Keep a spur pair in its grease, and loose leads out of it, inside a robot's hull. Origin: the axle, on the hull's side plate; heights are from that plate. 60 a year.

- Gear on the axle: 125 mm over the tips, from 30 to 46 mm high.
- Pinion at (-109.1, -14.4): 105 mm over the tips; teeth from 30 to 46 mm, and a 34 mm hub from 14 to 30 mm.
- Three 18 mm posts, at (0, 63), (-56, 30) and (-54, -33) from the pinion's axis, carry the motor plate.
- The motor plate lies from 47 to 57 mm. Its edge wraps a 45 mm radius about the pinion's axis and 13 mm radii about the posts.
- The axle ends in a 24 mm washer, 46 to 48 mm high, with a screw head above it.
- The side plate has M4 threads, 6.5 deep, at (-50, 72), (-185, -16) and (66, 28).
- Stiff grease, no pressure. The case carries no load.

With no load to carry, this is a thin shell whose outline follows two gears and three posts. Sintered PA12 suits that: at 60 a year it needs no mould, and the shape needs no draft.

The wall is 2 mm and stands 1.5 mm off the gear tips. The floor's inner face is at 47 mm, 1 mm clear of the gears. That is also the motor plate's height, so I leave an opening in the floor with the plate's own outline, 0.3 mm larger all round. The plate fills it and becomes part of the case; stiff grease doesn't run out through such a gap. A 25 mm hole lets the axle's washer and screw through with 0.5 mm to spare.

Three ears, 18 mm wide and 5 mm thick, take M4 screws into the side plate. Until the hull's sides are joined, the case lifts off in one piece.

The part in CadQuery (millimetres):

```python
"""Gear case. With side plate and motor plate it shuts in a final drive and its EP 2 grease. The axle is at the origin, and z = 0 on the side plate."""

import math
import cadquery as cq

CLEAR = {2.5: 2.9, 3: 3.4, 4: 4.5, 5: 5.5, 6: 6.6, 8: 9, 10: 11}


def polar(radius, angle):
    return radius * math.cos(math.radians(angle)), radius * math.sin(math.radians(angle))


def shifted(points, by):
    return [(x + by[0], y + by[1]) for x, y in points]


HULL_HALF = 100
WALL = 10
HULL_IN = HULL_HALF - WALL
GEAR_M = 2.5
GEAR_TEETH = 48
PINION_TEETH = 40
TRACTION_ANGLE = 187.5  # from the axle to the traction motor
TRACTION_AT = polar(GEAR_M * (GEAR_TEETH + PINION_TEETH) / 2, TRACTION_ANGLE)
MOTOR_PLATE_X = 33
MOTOR_PLATE_T = 10
POSTS = ((0, 63), (-56, 30), (-54, -33))
GEAR_CASE_WALL, GEAR_CASE_ROOM, GEAR_CASE_SCREWS = 2, 1.5, ((-50, 72), (-185, -16), (66, 28))  # round each final drive; its screws from the axle


def wrap(wheels):
    """The way anticlockwise round wheels (x, y, radius): for each its start angle and sweep."""
    leave = []
    for (x0, y0, r0), (x1, y1, r1) in zip(wheels, wheels[1:] + wheels[:1]):
        gap = math.hypot(x1 - x0, y1 - y0)
        leave.append(math.atan2(y1 - y0, x1 - x0) - math.acos((r0 - r1) / gap))
    return [(w, leave[k - 1], (leave[k] - leave[k - 1]) % math.tau) for k, w in enumerate(wheels)]


def band(wheels):
    """The flat shape that a band round these circles encloses."""
    arcs = [
        [(x + r * math.cos(a), y + r * math.sin(a)) for a in (start, start + sweep / 2, start + sweep)]
        for (x, y, r), start, sweep in wrap(wheels)
    ]
    path = cq.Workplane("XY").moveTo(*arcs[0][0]).threePointArc(*arcs[0][1:])
    for start, middle, end in arcs[1:]:
        path = path.lineTo(*start).threePointArc(middle, end)
    return path.close()


def motor_plate_outline(more=0):
    return band([(0, 0, 45 + more), *[(*p, 13 + more) for p in POSTS]])


GEAR_CASE_H, GEAR_CASE_EAR = HULL_IN - MOTOR_PLATE_X - MOTOR_PLATE_T + GEAR_CASE_WALL, 5


def outline(more):
    gear, pinion = (GEAR_M * (teeth + 2) / 2 + GEAR_CASE_ROOM + more for teeth in (GEAR_TEETH, PINION_TEETH))
    return band([(0, 0, gear), *[(*p, 13.3 + more) for p in shifted(POSTS, TRACTION_AT)], (*TRACTION_AT, pinion)])


ears = cq.Workplane("XY").pushPoints(GEAR_CASE_SCREWS).circle(9).extrude(GEAR_CASE_EAR)
screw_holes = cq.Workplane("XY").pushPoints(GEAR_CASE_SCREWS).circle(CLEAR[4] / 2).extrude(GEAR_CASE_EAR)
axle_hole = cq.Workplane("XY", origin=(0, 0, GEAR_CASE_H)).circle(25 / 2).extrude(-GEAR_CASE_WALL)  # round the washer on the half shaft

result = (
    outline(GEAR_CASE_WALL).extrude(GEAR_CASE_H)
    .union(ears)
    .cut(outline(0).extrude(GEAR_CASE_H - GEAR_CASE_WALL))
    .cut(motor_plate_outline(0.3).extrude(GEAR_CASE_H).translate((*TRACTION_AT, 0)))
    .cut(axle_hole)
    .cut(screw_holes)
)
```
